Carry one rocker of a rover on a shaft that also links it to a differential gear. Distances run outward along the shaft from the differential's centre, where an 8 mm pin crosses.

- Gear: 12 mm bore, ends at 27 mm, keyed by a 4 x 4 x 16 mm parallel key.
- Bearings: 17 mm bore at 34 to 41 mm; 20 mm bore at 100 to 107 mm.
- Sleeve: 20.1 mm bore, 42 to 99.9 mm, locked by an M5 cross screw at 53.5 mm, which threads into the shaft.
- Felt seal: on 20 mm, at 115.5 to 119.5 mm. The body's wall ends at 122 mm.
- Rocker: 34 mm recess with its floor at 128 mm; four M3 screws on a 26 mm circle, and a 3 mm pin 13 mm off the axis.

Two 4 mm leads enter from the rocker and leave upward through 7 mm holes in the sleeve, at 72 and 86 mm, 2.1 mm either side of the middle; seen from the rocker, the one at 72 mm is on the right. With the rocker level, key, cross screw and pin also lie on top, and the M3 screws 45 degrees off the pin.

Twist is 17 N m; bending at the outer bearing is 13 N m. The shaft must draw out outward. Yearly need: 6.

To draw out outward, the shaft may only get thicker that way: 12 mm in the gear, 17 and 20 mm in the bearings, then a 34 mm flange. It is turned from 7075 bar, with the journals 0.02 mm under size so that bearings and gear slide on by hand. The step at 41 mm bears on the inner bearing.

The leads need a 14 mm bore. It is 65 mm deep and stops short of the cross screw's hole, so that the gear end stays solid. There 17 N m gives 17000 × 6/2036 = 50 MPa of shear, before the key seat's notch; the 20/14 mm tube sees 14 MPa. The two 7 mm lead holes raise the stress; I estimate 90 MPa there, to be tested.

The key seat is 2.5 mm deep. The flange is 5 mm thick, with four M3 threads right through and a press hole for the pin, and starts 1 mm outside the body's wall.

The part in CadQuery (millimetres):

```python
"""Half shaft. Built with z from the differential's centre, and y up."""

import math
import cadquery as cq


def polar(radius, angle):
    return radius * math.cos(math.radians(angle)), radius * math.sin(math.radians(angle))


def ring(count, diameter, start=0):
    return [polar(diameter / 2, start + 360 * k / count) for k in range(count)]


DRILL_POINT = 118
PILOT_PLAY = 0.05
GRIP = 0.02
SLIDE = 0.02  # journals are so much under size: inner rings and gears go on by hand
MOTOR_CABLE = 4
LEAD_HOLE = 7
CENTRE_Y = 125
CENTRE_RECESS = 3
JOURNAL_D, SEAT_W = 20, 7  # 6804
CASE_JOURNAL = 17  # 6903
SHAFT_END_Y, SHAFT_FLANGE_D, SHAFT_FLANGE_T, SHAFT_BORE, SHAFT_BORE_L = CENTRE_Y + CENTRE_RECESS, 34, 5, 14, 65
CASE_BEARING_Y = 34
PIN_D = 3
CASE_END_Y = CASE_BEARING_Y + SEAT_W
GEAR_BORE, GEAR_BACK = 12, 27
SHAFT_SCREWS, SHAFT_DOWEL = ring(4, 26, 45), (0, 13)
SHAFT_TIP_Y = 9
KEY_Y = 18.5
KEY_W = 4
KEY_L = 16
KEY_SEAT = GEAR_BORE / 2 - 2.5
HALF_SHAFT = [(0, SHAFT_TIP_Y), (GEAR_BORE - SLIDE, SHAFT_TIP_Y, 0.5), (GEAR_BORE - SLIDE, GEAR_BACK), (CASE_JOURNAL - SLIDE, GEAR_BACK, 0.6), (CASE_JOURNAL - SLIDE, CASE_END_Y), (JOURNAL_D - SLIDE, CASE_END_Y, 0.4),
              (JOURNAL_D - SLIDE, SHAFT_END_Y - SHAFT_FLANGE_T), (SHAFT_FLANGE_D - PILOT_PLAY, SHAFT_END_Y - SHAFT_FLANGE_T, 0.3), (SHAFT_FLANGE_D - PILOT_PLAY, SHAFT_END_Y, 0.5), (0, SHAFT_END_Y)]
LEAD_EXITS = [(MOTOR_CABLE / 2 + 0.1, 72), (-MOTOR_CABLE / 2 - 0.1, 86)]
SPACER_SCREW = 5
SPACER_SCREW_Y = 53.5


def chamfered(profile):
    """A turned outline as (radius, z), with its chamfers cut."""
    points, cut = [cq.Vector(d / 2, z) for d, z, *_ in profile], []
    for k, (_, _, *size) in enumerate(profile):
        beside = (points[k - 1], points[(k + 1) % len(points)])
        cut += [points[k] + (p - points[k]).normalized() * size[0] for p in beside] if size else [points[k]]
    return [(p.x, p.y) for p in cut]


def turned(points):
    """A solid turned about z from its outline as (radius, z)."""
    return cq.Workplane("XZ").polyline(points).close().revolve(360, (0, 0, 0), (0, 1, 0))


def point_length(d):
    return d / 2 / math.tan(math.radians(DRILL_POINT / 2))


bore_end = SHAFT_END_Y - SHAFT_BORE_L
bore = turned([(0, SHAFT_END_Y), (0, bore_end - point_length(SHAFT_BORE)), (SHAFT_BORE / 2, bore_end), (SHAFT_BORE / 2, SHAFT_END_Y)])

flange = cq.Workplane("XY", origin=(0, 0, SHAFT_END_Y))
screws = flange.pushPoints(SHAFT_SCREWS).circle(3 / 2).extrude(-SHAFT_FLANGE_T)
dowel = flange.pushPoints([SHAFT_DOWEL]).circle((PIN_D - GRIP) / 2).extrude(-SHAFT_FLANGE_T)

top = cq.Workplane("XZ", origin=(0, JOURNAL_D / 2, 0))
spacer_screw = top.center(0, SPACER_SCREW_Y).circle(SPACER_SCREW / 2).extrude(JOURNAL_D)
leads = (
    cq.Workplane("XZ", origin=(0, JOURNAL_D / 2, 0))
    .pushPoints(LEAD_EXITS)
    .circle(LEAD_HOLE / 2)
    .extrude(JOURNAL_D / 2)
)

key_seat = (
    cq.Workplane(cq.Plane(origin=(0, KEY_SEAT, KEY_Y), xDir=(0, 0, 1), normal=(0, 1, 0)))
    .slot2D(KEY_L, KEY_W)
    .extrude(KEY_W)
)

shaft = (
    turned(chamfered(HALF_SHAFT))
    .cut(bore)
    .cut(screws)
    .cut(dowel)
    .cut(spacer_screw)
    .cut(key_seat)
    .cut(leads)
)

result = shaft
```
